Grippers mount on this part, the last one of a robot arm. It bolts to the output of a small reducer and turns with it.

Tool side, to ISO 9409-1-40-4-M6: rim 50 mm h8, centring recess 25 mm H7, four M6 threads on a 40 mm circle, and a 6 mm H7 pin hole on the same circle. This face must lie 12 mm from the reducer's output face.

Reducer side: output face 31 mm across, eight M3 threads on 17 mm, and a centring hole 11 mm wide and 4 mm deep. Round it stands the fixed case, 56 mm across, only 2 mm below the output face.

It carries 6 kg with its centre of gravity 100 mm out, and up to 18 N m of torque. Grippers are changed often, in coolant mist. Yearly need: 300.

Threads that see many gripper changes call for steel rather than aluminium. C45 is turned from bar in one piece, drilled, and blackened, which hardly changes the fits.

The recess is 9.5 mm deep, so the M3 heads sit at its bottom with 6.5 mm left for the gripper's spigot. The remaining floor of 2.5 mm lies on the reducer's output face, which supports it. A spigot of 11 mm, 3.5 mm long, centres the flange. The eight screws share 18 N m / 8.5 mm, about 265 N each, held by friction.

The M6 and pin holes lie over the fixed case, with a gap of 2 mm. They are blind: the threads are 8 mm deep, so a long gripper screw cannot run through and jam the joint. The pin hole is reamed 7 mm deep.

CAD program (CadQuery, mm):

```python
"""Tool flange. The reducer's output face is at z = -105; the tool side faces -z, at z = -117."""

import math
import cadquery as cq

FLANGE_Z = -117
LEAD_IN = 0.5
FIT = 0.04  # half of it comes off the spigot's diameter
PITCH = {3: 0.5, 4: 0.7, 5: 0.8, 6: 1, 8: 1.25, 10: 1.5, 12: 1.75, 14: 2, 16: 1.5}
TAP_DRILL = {3: 2.5, 4: 3.3, 5: 4.2, 6: 5, 8: 6.8, 10: 8.5, 12: 10.2, 14: 12, 16: 14.5}
CLEARANCE = {3: 3.4, 4: 4.5, 5: 5.5, 6: 6.6, 8: 9, 10: 11, 12: 14, 14: 15.5}
DRILL_POINT = 140
REAM_SHORT = 0.6


def polar(radius, angle):
    return radius * math.cos(math.radians(angle)), radius * math.sin(math.radians(angle))


def ring_of(count, d, start=0):
    return [polar(d / 2, start + 360 * k / count) for k in range(count)]


OUT_HOLES = (8, 3, 17, 22.5)  # count, thread, circle, first angle
TOOL_D, TOOL_THICK, TOOL_RECESS, TOOL_PIN, TOOL_CIRCLE = 50, 12, (25, 9.5), 6, 40  # ISO 9409-1-40-4-M6; 6.5 of the recess stay free over the screw heads
TOOL_SPIGOT = (11, 3.5)  # centres the flange in the reducer's output
TOOL_THREAD, TOOL_SCREW_LENGTH = 6, 6
TOOL_PIN_DEPTH = 7


def spin(profile):
    """Revolves (radius, height) about z."""
    return cq.Workplane("XZ").polyline(profile).close().revolve(360, (0, 0, 0), (0, 1, 0))


def drill(d, depth, drill_d, drill_depth):
    """A blind hole up from z = 0 that ends in the drill's point."""
    r, drill_r = d / 2, drill_d / 2
    point = drill_r / math.tan(math.radians(DRILL_POINT / 2))
    return spin([(0, 0), (r, 0), (r, depth), (drill_r, depth), (drill_r, drill_depth), (0, drill_depth + point)])


def tool_flange_profile():
    c, back, r, recess, spigot = LEAD_IN, FLANGE_Z + TOOL_THICK, TOOL_D / 2, TOOL_RECESS[0] / 2, (TOOL_SPIGOT[0] - FIT / 2) / 2
    floor, tip = FLANGE_Z + TOOL_RECESS[1], back + TOOL_SPIGOT[1]
    return [(recess + c, FLANGE_Z), (r - c, FLANGE_Z), (r, FLANGE_Z + c), (r, back - c), (r - c, back), (spigot, back), (spigot, tip - 0.3), (spigot - 0.3, tip), (0, tip),
            (0, floor), (recess, floor), (recess, FLANGE_Z + c)]


flange = spin(tool_flange_profile())

# Clearance holes for the screws into the reducer's output
count, size, circle, start = OUT_HOLES
out_screws = (
    cq.Workplane("XY", origin=(0, 0, FLANGE_Z + TOOL_RECESS[1]))
    .pushPoints(ring_of(count, circle, start))
    .circle(CLEARANCE[size] / 2)
    .extrude(TOOL_THICK - TOOL_RECESS[1])
)
flange = flange.cut(out_screws)

# Tapped holes for the tool
thread_depth = math.ceil(2 * (TOOL_SCREW_LENGTH + 1.6 * PITCH[TOOL_THREAD])) / 2
drill_depth = thread_depth + math.ceil(4 * PITCH[TOOL_THREAD]) / 2
tapped_hole = drill(TOOL_THREAD, thread_depth, TAP_DRILL[TOOL_THREAD], drill_depth)
for x, y in ring_of(4, TOOL_CIRCLE, 45):
    flange = flange.cut(tapped_hole.translate((x, y, FLANGE_Z)))

# Reamed hole for the tool's pin
pin_hole = drill(TOOL_PIN, TOOL_PIN_DEPTH, TOOL_PIN - 0.2, TOOL_PIN_DEPTH + REAM_SHORT)
flange = flange.cut(pin_hole.translate((TOOL_CIRCLE / 2, 0, FLANGE_Z)))

result = flange
```
